- Job: keep a square steel tube from collapsing where a bolt clamps plates to it.
- Tube: 50 mm outside, 2 mm walls; its outside size varies by a few tenths. It may be drilled to suit.
- Bolt: M10 through both walls, tightened to 40 N m, which gives 20 kN. The far wall has an 11 mm hole.
- At four places an M12 levelling stud takes the bolt's place, through a 13 mm hole.
- A flat plate with an 11 mm hole lies on the tube's near face at the bolts.
- Dry workshop with grinding dust.
- 1,176 a year, 98 to a machine.

A spacer trapped between the two walls would have to match the tube's inside, which varies. This one passes through the near wall and stands on the inside of the far one. The bolt then clamps the far wall hard against the plate or nut behind it, whatever the tube measures. Its length is 50 − 2 = 48 mm.

The 13 mm bore passes both the M10 bolt and the M12 stud, so one sleeve serves every 2 mm tube. With an 18 mm outside the section is π/4 × (18² − 13²) = 122 mm², and 20 kN gives 164 MPa, under half the yield of S355. It is sawn from precision tube, tumbled to take off the burrs, and zinc plated. Nothing else needs machining.

CAD program (CadQuery, mm):

```python
"""Crush sleeve."""

import cadquery as cq

TUBE = 50
TUBE_WALL = 2
SLEEVE_D = 18
SLEEVE_WALL = 2.5
HALF = TUBE / 2

wall = TUBE_WALL

result = (
    cq.Workplane("XY", origin=(0, 0, wall - HALF))
    .circle(SLEEVE_D / 2)
    .circle(SLEEVE_D / 2 - SLEEVE_WALL)
    .extrude(TUBE - wall)
)
```
